All of a robot's lines enter through one plate at the rear of its cast base.

Positions are (y, z) in mm: y from the base's centre line, positive to the left seen from outside; z from its foot.
- Base opening: y ±115, z 28 to 185. M6 threads at (±127, 15), (±127, 106), (±127, 197), (0, 15), (0, 197). A gasket lies between.
- Power connector (−80, 82): window 35 × 82, M4 at ±16, ±51.5.
- Signal connector (−10, 82): window 28 × 52, M4 at z ±35.
- Round sockets: 28 mm at (58, 72), 21 mm at (98, 72), 17 mm at (−58, 155) and (−94, 155).
- Circuit board behind (60, 142), on four press-in standoffs 90 × 62 apart; a 46 × 28 window there has a cover on M4 screws, 62 × 30 apart.
- M5 earth stud (−18, 150).
- Cable clamp on M6 pillars at (52, 40), (−36, 40): 25 N, 98 mm behind.
- IP54; 300 yearly.

The plate must stay flat on its gasket, hold small threads and conduct to earth. I take 4 mm S235: an M4 screw gets 4 / 0.7 = 5.7 turns in it, so the rectangular connectors need no nuts behind. Steel also takes the pressed standoffs and earth stud.

One laser-cut blank carries every window and large hole. The small holes are then drilled and tapped in a jig.

The outline is 274 × 202 mm with 6 mm corners. It overlaps the opening by 22 mm at each side, which leaves room for the gasket and the eight M6 screws. Those at mid-side halve the free span between corners and keep the gasket pressed.

The cable clamp's moment is only 25 × 0.098 = 2.5 N m, so its two pillars are screwed straight through the sheet, without a stiffener.

The part in OpenSCAD (millimetres):

```openscad
// Connector plate.

$fn = 96;

CLEARANCE = 6.6;  // M6
THREAD = 4;       // M4

BASE_REAR = -376;
GASKET = 1.5;  // gaskets are drawn as cut; their screws squeeze them by a sixth
SHEET = 4;
PLATE_BACK = BASE_REAR - GASKET;
PLATE_FRONT = PLATE_BACK - SHEET;

function corners(a, b, at = [0, 0]) =
    [for (s = [[1, 1], [-1, 1], [-1, -1], [1, -1]]) at + [s.x * a / 2, s.y * b / 2]];

// Places are (y, z)
PLATE_SCREWS = concat(corners(254, 182, [0, 106]), [[0, 15], [0, 197], [127, 106], [-127, 106]]);
POWER_INLET = [-80, 82];
POWER_WINDOW = [35, 82];
POWER_SCREWS = corners(32, 103, POWER_INLET);
ENCODER_INLET = [-10, 82];
ENCODER_WINDOW = [28, 52];
ENCODER_SCREWS = [for (z = [35, -35]) ENCODER_INLET + [0, z]];
PILLARS = [[52, 40], [-36, 40]];
USER_INLET = [58, 72];
SPINDLE_INLET = [98, 72];
AIR_INLETS = [[-58, 155], [-94, 155]];
ROUND_HOLE = 28;
SPINDLE_HOLE = 21;  // the spindle's socket takes no signal plug
AIR_HOLE = 17;
EARTH_STUD = [-18, 150];
EARTH_STUD_HOLE = 5;
BLANK_CENTRE = [60, 142];
BLANK_WINDOW = [46, 28];
BLANK_SCREWS = corners(62, 30, BLANK_CENTRE);
BOARD_HOLES = [90, 62];  // the encoders' backup cells
STANDOFF = 4.2;
WINDOW_RADIUS = 3;

module oblong(a0, a1, b0, b1, radius) {
    translate([a0 + radius, b0 + radius])
        offset(r = radius)
            square([a1 - a0 - 2 * radius, b1 - b0 - 2 * radius]);
}

module window(size, at) {
    translate(at)
        oblong(-size.x / 2, size.x / 2, -size.y / 2, size.y / 2, WINDOW_RADIUS);
}

module holes(d, points) {
    for (p = points)
        translate(p)
            circle(d = d);
}

module plate_profile() {
    difference() {
        oblong(-137, 137, 5, 207, 6);

        holes(CLEARANCE, PLATE_SCREWS);
        holes(CLEARANCE, PILLARS);

        // Windows
        window(POWER_WINDOW, POWER_INLET);
        window(ENCODER_WINDOW, ENCODER_INLET);
        window(BLANK_WINDOW, BLANK_CENTRE);

        // Round inlets
        holes(ROUND_HOLE, [USER_INLET]);
        holes(SPINDLE_HOLE, [SPINDLE_INLET]);
        holes(AIR_HOLE, AIR_INLETS);

        // Clinch holes
        holes(STANDOFF, corners(BOARD_HOLES.x, BOARD_HOLES.y, BLANK_CENTRE));
        holes(EARTH_STUD_HOLE, [EARTH_STUD]);

        // Threads
        holes(THREAD, POWER_SCREWS);
        holes(THREAD, ENCODER_SCREWS);
        holes(THREAD, BLANK_SCREWS);
    }
}

translate([PLATE_FRONT, 0, 0])
    rotate([90, 0, 90])
        linear_extrude(height = SHEET)
            plate_profile();
```
